A fan's head tilts between two legs, and one of these on each side carries it. Distances are along the tilt axis from the fan's midplane.

- Head: a socket of 12.6 mm bore with its floor at 260.5 mm. An M6 screw with a 12 mm head, tightened to 1.5 N m, clamps the bush to that floor; both turn with the head.
- Leg: a wall from 266 to 268.2 mm with a 12.9 mm hole, which turns on the bush.
- Outside the wall: a steel washer, 13 mm bore, to 270.7 mm, then a spring, 15 mm inside and 19 mm outside. The bush must hold it at 16 mm length, where it pushes with 66 N.
- A cap with a 32.6 mm bore and hooks of 31.5 mm snaps over the bush's outer end, which is 2.5 mm thick there.
- The leg's outer opening is 36.6 mm across.
- Up to 100 N across the axis, slow movement, no grease.
- 200,000 a year.

Acetal slides well on plastic without grease and creeps little under a screw, so the bush is injection moulded in it.

Its length does the adjusting. The tip stands on the socket's floor at 260.5 mm and the flange's inner face comes to 286.7 mm, exactly 16 mm beyond the steel washer. The assembler tightens the screw fully, and the spring force comes out right without any setting.

The shank is 12.4 mm at the tip and thickens slightly towards the flange for draft; a chamfer leads it into the socket. The screw's clamping force is about 1.5 / (0.2 × 0.006) = 1,250 N. On the 61 mm² left at the chamfered tip that is about 20 N/mm², which acetal can bear. The housing's polypropylene floor takes the same pressure and is still to be tested.

The flange is 32.4 mm across and 2.5 mm thick. It holds the spring, and its rim gives the cap's hooks an edge to snap behind. The mould parts under the flange, and a core pin forms the 6.6 mm bore.

CAD program (CadQuery, mm):

```python
"""Pivot bush.

Z runs outward along the tilt axis from the flange's inner face, 286.7 mm from the fan's midplane.
"""

from math import radians, tan
import cadquery as cq

DRAFT = 0.6
PAD_FACE = 260.5
BUSH_D = 12.4
BUSH_FLANGE_R = 16.2
BUSH_FLANGE_T = 2.5
BOLT_HOLE = 6.6
WASHER_SEAT = 268.2
WASHER_T = 2.5
SPRING_FITTED = 16
SPRING_SEAT = WASHER_SEAT + WASHER_T
FLANGE_AT = SPRING_SEAT + SPRING_FITTED


def slope(height, angle=DRAFT):
    return height * tan(radians(angle))


def post(r, z0, z1):
    """A round post of radius r at its tip z1, thicker toward its root z0."""
    height = abs(z1 - z0)
    cone = cq.Solid.makeCone(
        r + slope(height), r, height, cq.Vector(0, 0, z0), cq.Vector(0, 0, z1 - z0)
    )
    return cq.Workplane(obj=cone)


tip = PAD_FACE - FLANGE_AT
bush = (
    cq.Workplane("XY")
    .circle(BUSH_FLANGE_R)
    .extrude(BUSH_FLANGE_T)
    .faces(">Z")
    .edges()
    .chamfer(0.8)
)
shank = post(BUSH_D / 2, 0, tip).faces("<Z").edges().chamfer(0.7)  # leads into the socket

result = bush.union(shank).cut(post(BOLT_HOLE / 2, BUSH_FLANGE_T, tip))
```
